Each of the two rear motors of a quadcopter stands on an arm that takes 20 N of lift at the motor's axis; we need 4,000 arms a year, left and right together, for dry outdoor use. With x outward along the arm from that axis, the motor sits on top on four M3 screws on a 19 mm circle at 45° to the arm, and a turning 5.7 mm screw head reaches 1 mm below its foot; two flat plates clamp the arm inward of x = -159.5, with M3 screws at (-166.5, 0), (-194.5, 2.9) and (-189.9, -9.6). The opposite arm lies beyond the craft's centre line, which passes (-214.8, 0.4) and runs toward +x and -y at 44.4° to the arm, and an M3 board screw at (-204.1, 11.3) must stay in place while a broken arm is drawn off square to that line.

The arm is a long cantilever with flat faces, so I rout it from 6 mm carbon-fibre laminate, 14 mm wide, with half the fibres along the arm. At the first plate screw the moment is 20 × 166.5 = 3,330 N mm on (14 - 3.2) × 6²/6 = 65 mm³. That gives 51 MPa if the plates carry nothing, about a tenth of the laminate's strength. Phenolic laminate would bear that too, at about half its strength, but it is soft: at 8 GPa the motor rises about 13 mm at full lift. With some 100 g at its end such an arm swings at about 20 Hz, within the range in which the flight controller steadies the craft, so phenolic won't do. With carbon fibre, at 50 GPa, the rise is about 2 mm and the swing about 50 Hz, above that range. Carbon dust is bad for lungs and shorts electronics, so the router needs suction at the cutter.

The root widens to take the other two screws and stops 0.1 mm short of the centre line. For the board screw there is a 3.2 mm slot that opens at the inner edge, square to the centre line, so the arm slides off past it.

A 9 mm hole clears the turning screw head. All cuts go straight through, so the same piece turned over serves the other side. One corner of the motor pad runs out into a small horn.

CAD program (build123d, mm):

```python
"""Rear arm."""

from math import cos, radians, sin, tan
from build123d import *

ARM_T = 6  # carbon-fibre laminate, half its fibres along x
M3_CLEAR = 3.2
REAR = (169, 150, 44.4)
ARM_HALF = 7
MOTOR_PCD = 19  # motor foot: four M3 on a 19 mm circle
SHAFT_RELIEF_D = 9
MOTOR_PAD = [(-7, -14.3, 18), (14.7, -14.3, 13.5), (14.7, 5.5, 8), (24.3, 11.8, 1.2), (10, 17.3, 28), (-6, 15.5, 16)]  # horn toward +y
NECK = 18.5  # from the motor's axis to where the pad leaves the arm
ROOT_GAP = 0.1  # each side of the centre line


def on_arm(arm, along, across, *more):
    """The craft's x and y of a point given along and across a right arm from its motor."""
    x, y, heading = arm
    c, s = cos(radians(heading)), sin(radians(heading))
    return (x + along * c - across * s, y + along * s + across * c, *more)


def in_arm(arm, x, y, *more):
    """A point of the craft, along and across a right arm from its motor."""
    c, s = cos(radians(arm[2])), sin(radians(arm[2]))
    return ((x - arm[0]) * c + (y - arm[1]) * s, (y - arm[1]) * c - (x - arm[0]) * s, *more)


def pair(*points):
    return [(x, side * y) for x, y in points for side in (-1, 1)]


def square(pitch, x=0):
    return pair((x - pitch / 2, pitch / 2), (x + pitch / 2, pitch / 2))


MID_POST = (40, 10.3)
STACK_PITCH = 30.5  # standard 30.5 x 30.5 board stack
STACK_SCREWS = square(STACK_PITCH)
REAR_ARM_SCREWS = [on_arm(REAR, -166.5, 0), (28, 16)]
REAR_ARMPIT = on_arm(REAR, -194, ARM_HALF, 14)
REAR_CROTCH = on_arm(REAR, -180, -ARM_HALF, 4)
WAIST = 19.3
REAR_ROOT = [REAR_CROTCH, (REAR_CROTCH[0], ROOT_GAP, 1), (18, ROOT_GAP, 2), (9, 9, 3), (9, WAIST, 3), REAR_ARMPIT]  # inner part


def outline(corners):
    """The face inside corners (x, y) or (x, y, radius)."""
    arcs = []
    for a, b, c in zip(corners[-1:] + corners[:-1], corners, corners[1:] + corners[:1]):
        at, radius = Vector(b[:2]), b[2] if len(b) > 2 else 0
        back, on = (Vector(a[:2]) - at).normalized(), (Vector(c[:2]) - at).normalized()
        half = radians(back.get_angle(on)) / 2
        arcs.append((at + back * radius / tan(half), at + (back + on).normalized() * radius * (1 / sin(half) - 1), at + on * radius / tan(half)) if radius else (at,))
    edges = []
    for arc, following in zip(arcs, arcs[1:] + arcs[:1]):
        edges += [Edge.make_three_point_arc(*arc)] if len(arc) > 1 else []
        edges.append(Edge.make_line(arc[-1], following[0]))
    face = Face(Wire(edges))
    return face if face.normal_at().Z > 0 else -face


def flipped(corners):
    return [(x, -y, *radius) for x, y, *radius in reversed(corners)]


def motor_holes(hands=(1, -1)):
    """Two holes on each diagonal: 1 rises with x, -1 falls."""
    reach = MOTOR_PCD / 2 * cos(radians(45))
    return [(x, hand * x) for hand in hands for x in (reach, -reach)]


arm = REAR
root = REAR_ROOT
screws = [*REAR_ARM_SCREWS, MID_POST]
stack_screw = STACK_SCREWS[3]
horn = -1

tip = [(-NECK, -ARM_HALF, 6), *MOTOR_PAD, (-NECK, ARM_HALF, 6)]
with BuildPart() as plate:
    extrude(outline((tip if horn > 0 else flipped(tip)) + [in_arm(arm, *corner) for corner in reversed(root)]), ARM_T)
    with Locations(*motor_holes(), *[in_arm(arm, *screw) for screw in screws]):
        Hole(M3_CLEAR / 2)
    Hole(SHAFT_RELIEF_D / 2)
    with BuildSketch():
        SlotCenterPoint(in_arm(arm, stack_screw[0], 0), in_arm(arm, *stack_screw), M3_CLEAR)
    extrude(amount=ARM_T, mode=Mode.SUBTRACT)

result = plate.part
```
